A 10-inch propeller, 254 mm across, that turns clockwise seen from above. Two of them lift one diagonal of a camera quadcopter, so we need 4,000 a year, and crews break them often.

It sits on a flat motor seat 17 mm in diameter and centres on a 5 mm shaft. The shaft stands 16.5 mm above the seat, with M5 thread from 6.5 mm up. A flanged lock nut, 11.5 mm across and 6 mm high, clamps the hub. The arm's top lies 30 mm below the seat.

Each propeller gives 45 N at 14,500 rpm at most, and about 5.5 N in the hover, where most flying is done. It must run smoothly, since the camera sees every vibration. Outdoor use, 0 to 40 °C.

Broken blades are normal, so the propeller has to be cheap, tough and repeatable: injection-moulded PA6-GF30.

Three blades share the 45 N, 15 N each. Taken at 70% of the radius, that bends a blade with about 1 N m at 20 mm from the axis. Thickness therefore grows from 0.9 mm at the tip to 2.7 mm there. The chord is widest, about 22 mm, near a third of the radius. Over the outer half the twist gives about 5 inches of pitch.

The hub is 17 mm across, like the seat, and 8 mm high, so the nut lies fully on thread. Both halves have 1 degree of draft from the middle. Six pockets from below keep the hub's walls thin, against sink marks.

The bore is cored to 4.8 mm up to a 1 mm diaphragm at the top. The gate sits there and feeds all blades alike. A 4.8 mm drill then opens the diaphragm, since a reamer doesn't cut at its centre, and reaming the bore to 5.03 mm centres it on the shaft.

The part in FreeCAD (millimetres):

```python
"""Propeller CW."""

import math
import FreeCAD as App
import Part
from FreeCAD import Vector

PROP_D, BLADES, HUB_D, HUB_H, HUB_EDGE_R, ROOT_BLEND_R = 254, 3, 17, 8, 0.6, 0.8
PROP_BORE, CORED_BORE, GATE_T = 5.03, 4.8, 1  # cored up to the gate's diaphragm, then reamed
HUB_POCKETS, HUB_POCKET_PCD, HUB_POCKET_D, HUB_POCKET_DEPTH = 6, 11, 2.8, 6
DRAFT = 1
TRAILING_LAND, CAMBER = 0.6, 0.05  # 45 N at 14,500 rpm
BLADE = ((5, 6, 5.6, -6, 2, 3.2), (20, 8.5, 7.6, -8.7, 0.6, 2.7), (40, 10.4, 9, -10.2, 0.2, 2.2), (62, 11, 8.8, -8.9, 1.9, 1.9),
         (84, 10.5, 7.9, -6.5, 3.6, 1.6), (103, 9, 6.8, -4.4, 4.1, 1.4), (116, 6.8, 5.9, -3.1, 4.2, 1.2), (124, 4.1, 5.1, -2.1, 4.2, 1),
         (PROP_D / 2, 1.8, 4.7, -1.2, 4.2, 0.9))
BLADE_STEPS = 3  # sections from one station to the next
AXIS = Vector(0, 0, 1)


def section(points):
    """The half section (radius, z) of a round piece."""
    corners = [Vector(r, 0, z) for r, z in points]
    return Part.Face(Part.makePolygon([*corners, corners[0]]))


def spline(points, parameters):
    curve = Part.BSplineCurve()
    curve.interpolate(Points=points, Parameters=[float(p) for p in parameters])
    return curve


def camber_point(row, share, lift=0.0):
    """The point at that share of the chord from the leading edge, lift above the camber line."""
    r, lead_y, lead_z, trail_y, trail_z, _ = row
    arch = 4 * CAMBER * (lead_y - trail_y) * share * (1 - share)
    return Vector(r, lead_y + (trail_y - lead_y) * share, lead_z + (trail_z - lead_z) * share + arch + lift)


def airfoil(row):
    shares = (1, 0.8, 0.55, 0.3, 0.13, 0.035)
    fullness = (0, 0.42, 0.82, 1, 0.82, 0.3)
    halves = [(TRAILING_LAND + (row[5] - TRAILING_LAND) * f) / 2 for f in fullness]
    points = [*[camber_point(row, s, h) for s, h in zip(shares, halves)], camber_point(row, 0),
              *[camber_point(row, s, -h) for s, h in zip(shares[::-1], halves[::-1])]]
    steps = (0, 2, 4.5, 7, 8.7, 9.8, 10.6)
    skin = spline(points, [*steps, *[2 * steps[-1] - s for s in steps[-2::-1]]])
    return Part.Wire([skin.toShape(), Part.makeLine(points[-1], points[0])])


def blade_rows():
    """Sections at even steps along fair curves through the stations."""
    curves = [spline([Vector(row[0], *row[k:k + 2]) for row in BLADE], range(len(BLADE))) for k in (1, 3, 5)]
    for k in range(BLADE_STEPS * (len(BLADE) - 1) + 1):
        lead, trail, thickness = [curve.value(k / BLADE_STEPS) for curve in curves]
        yield lead.x, lead.y, lead.z, trail.y, trail.z, thickness.y


def blade():
    return Part.makeLoft([airfoil(row) for row in blade_rows()], True, False, False, 8)


def on_hub(edge):
    """Whether the middle of the edge lies on the hub's side."""
    middle = edge.valueAt((edge.FirstParameter + edge.LastParameter) / 2)
    return abs(math.hypot(middle.x, middle.y) - hub) < 0.1


spin = -1
bored = True

lean = math.tan(math.radians(DRAFT))
hub, pocket = HUB_D / 2, HUB_POCKET_D / 2
propeller = section([(0, 0), (hub - lean * HUB_H / 2, 0), (hub, HUB_H / 2), (hub - lean * HUB_H / 2, HUB_H), (0, HUB_H)]).revolve(Vector(), AXIS, 360)
top_edges = [e for e in propeller.Edges if isinstance(e.Curve, Part.Circle) and abs(e.CenterOfMass.z - HUB_H) < 0.01]
propeller = propeller.makeFillet(HUB_EDGE_R, top_edges)

one_blade = blade()
propeller = propeller.fuse([one_blade.rotated(Vector(), AXIS, 360 / BLADES * k) for k in range(BLADES)])
root_edges = [e for e in propeller.Edges if isinstance(e.Curve, Part.BSplineCurve) and on_hub(e)]
propeller = propeller.makeFillet(ROOT_BLEND_R, root_edges)

hub_pocket = Part.makeCone(pocket, pocket - lean * HUB_POCKET_DEPTH, HUB_POCKET_DEPTH, Vector(HUB_POCKET_PCD / 2, 0, 0))
propeller = propeller.cut([hub_pocket.rotated(Vector(), AXIS, 360 / HUB_POCKETS * k) for k in range(HUB_POCKETS)])
propeller = propeller.cut(Part.makeCylinder(CORED_BORE / 2, HUB_H - GATE_T))
if bored:
    propeller = propeller.cut(Part.makeCylinder(PROP_BORE / 2, HUB_H + 2, Vector(0, 0, -1)))
if spin < 0:
    propeller = propeller.mirror(Vector(), Vector(0, 1, 0))

result = propeller
Part.show(result)
```
